A mapping camera looks down through the belly cover of a survey aircraft. This part holds the glass in the cover, and is also what fingers grip to pull the cover off.

Datum: the centre of the cover's hole, on the outer skin.
- Cover 1.5 thick, hole 69.5 across. The skin is nearly flat fore and aft, and falls away about 4 mm inward at the hole's two sides.
- Glass: 60 across, 2 thick, fitted from inside.
- The camera needs 55 clear; nothing may narrow its view outside the glass.
- The lens may come within 18 mm of the skin, on the axis.
- Pull by hand: up to 50 N.
- Rain and dust must stay out, and the glass must not touch the ground when the cover is put down.
- Needed: 200 a year.

The glass goes in from inside, so it rests against an outer lip with a 55 mm opening. The lip is 2 mm thick and flares at 45°, so it takes nothing from the view. It also stands 2 mm proud and guards the glass when the cover lies on the ground.

A ring of 69 mm passes through the hole. Inside, a flange of 85 mm and 2.4 thick follows the curved skin and is bonded to it over about 1,900 mm²; 50 N on that is 0.03 MPa. The bore is 61 for the glass and its bond, and widens inward from 3 mm under the skin, so the glass drops in easily.

For the fingers a groove, 1.5 deep and 2 wide, runs round the ring. At the sides, where the skin falls away, it stands free. A flange curved to the skin at 200 a year suits sintered PA12.

The part in CadQuery (millimetres):

```python
"""Window frame. Its flange is bonded inside the belly cover. Its grooved rim guards the glass, and fingers pull the cover off by it"""

import math
import cadquery as cq

GLUE = 0.15  # bond line
HULL_WALL = 1.5
HULL_DRAFT = 1
HULL_ROWS = [  # y, half width, height above the axis, depth below it, fullness above, fullness below
    (0, 0, 0, 0, 2, 2), (12, 25, 27, 21, 2.1, 2.1), (40, 46, 51, 38, 2.3, 2.2), (90, 65, 73, 55, 2.5, 2.3),
    (160, 79, 90, 68, 2.6, 2.4), (260, 89, 101, 79, 2.6, 2.4), (380, 93, 103, 88, 2.6, 2.4), (520, 91, 94, 94, 2.6, 2.4),
    (660, 80, 78, 91, 2.6, 2.4), (800, 63, 62, 78, 2.5, 2.3), (940, 46, 48, 59, 2.4, 2.2), (1080, 34, 37, 42, 2.2, 2.1),
    (1180, 28, 30, 31, 2.1, 2), (1255, 24.5, 24.5, 24.5, 2, 2), (1300, 24.5, 24.5, 24.5, 2, 2)]
HULL_STATIONS = (45, 57, 72, 90, 110, 134, 160, *range(190, 1240, 35), 1240, 1255, 1272, 1290)
FRAME_WALL = 2.4
PORT_D, PORT_SIGHT, PORT_PROUD, PORT_DEPTH, PORT_LAP, PORT_GROOVE, PORT_GLASS = 69, 55, 2, 10, 8, 1.5, (60, 2)  # the camera's window in the belly cover
PAYLOAD_Y = 500


def closed(points):
    """A wire through the points in turn, with a straight line back to the first."""
    curve = cq.Edge.makeSpline(points, parameters=list(range(len(points))))
    return cq.Wire.assembleEdges([curve, cq.Edge.makeLine(points[-1], points[0])])


def rod(d, start, end):
    return cq.Workplane("XY", origin=(0, 0, start)).circle(d / 2).extrude(end - start)


def cone(low_d, high_d, low, high):
    return cq.Workplane(obj=cq.Solid.makeCone(low_d / 2, high_d / 2, high - low, cq.Vector(0, 0, low)))


def oval(angle, fullness):
    """A point of the unit section: fullness 2 is a circle, more is squarer."""
    c, s = math.cos(math.radians(angle)), math.sin(math.radians(angle))
    r = (abs(c) ** fullness + abs(s) ** fullness) ** (-1 / fullness)
    return r * c, r * s


def hull_row(y):
    """The fuselage's sizes at y, on a curve through its rows that never overshoots them."""
    at = [math.sqrt(row[0]) for row in HULL_ROWS]
    k = min(sum(a <= math.sqrt(y) for a in at), len(at) - 1) - 1
    step = at[k + 1] - at[k]
    t, sizes = (math.sqrt(y) - at[k]) / step, []
    for column in list(zip(*HULL_ROWS))[1:]:
        rates = [(b - a) / (q - p) for a, b, p, q in zip(column, column[1:], at, at[1:])]
        slopes = [rates[0], *(2 * p * q / (p + q) if p * q > 0 else 0 for p, q in zip(rates, rates[1:])), rates[-1]]
        sizes.append((1 + 2 * t) * (1 - t) ** 2 * column[k] + t * t * (3 - 2 * t) * column[k + 1]
                     + step * t * (1 - t) * ((1 - t) * slopes[k] - t * slopes[k + 1]))
    return sizes


def hull_skin(y, angle, way):
    half, top, bottom, full_top, full_bottom = hull_row(y)
    x, z = oval(angle, full_top if way > 0 else full_bottom)
    z *= top if way > 0 else bottom
    return cq.Vector(x * (half - z * math.tan(math.radians(HULL_DRAFT))), y, way * z)


def hull_normal(y, angle, way):
    along = hull_skin(y + 0.05, angle, way) - hull_skin(y - 0.05, angle, way)
    return along.cross(hull_skin(y, angle + 0.05, way) - hull_skin(y, angle - 0.05, way)).normalized() * way


def hull_point(y, angle, way, depth=0):
    """The point of the section at y that lies depth under the skin."""
    normal = hull_normal(y, angle, way)
    return hull_skin(y, angle, way) - cq.Vector(normal.x, 0, normal.z) * (depth / (normal.x ** 2 + normal.z ** 2))


def half_hull(way, depth, past=3):
    """The upper or lower half, running on by an angle past the parting plane."""
    angles = [(180 + 2 * past) * k / 18 - past for k in range(19)]
    return cq.Solid.makeLoft([closed([hull_point(y, a, way, depth) for a in angles]) for y in HULL_STATIONS])


def home(solid):
    """The solid as seen from the port, with the port's outside up."""
    return (
        cq.Workplane(obj=solid)
        .translate((0, -PAYLOAD_Y, hull_row(PAYLOAD_Y)[2]))
        .rotate((0, 0, 0), (1, 0, 0), 180)
    )


frame = (
    rod(PORT_D + 2 * PORT_LAP, -PORT_DEPTH - 2, 0)
    .intersect(home(half_hull(-1, HULL_WALL + GLUE)))
    .cut(home(half_hull(-1, HULL_WALL + GLUE + FRAME_WALL)))
    .union(rod(PORT_D, -PORT_DEPTH, PORT_PROUD))
    .cut(rod(PORT_D + 1, -PORT_GROOVE, 0.5).cut(rod(PORT_D - 2 * PORT_GROOVE, -5, 5)))
    .cut(cone(PORT_D - 3, PORT_GLASS[0] + 1, -PORT_DEPTH - 0.1, -PORT_GLASS[1] - 1))
    .cut(rod(PORT_GLASS[0] + 1, -PORT_DEPTH, 0))
    .cut(cone(PORT_SIGHT - 1, PORT_SIGHT + 2 * PORT_PROUD + 1, -0.5, PORT_PROUD + 0.5))
)

result = frame
```
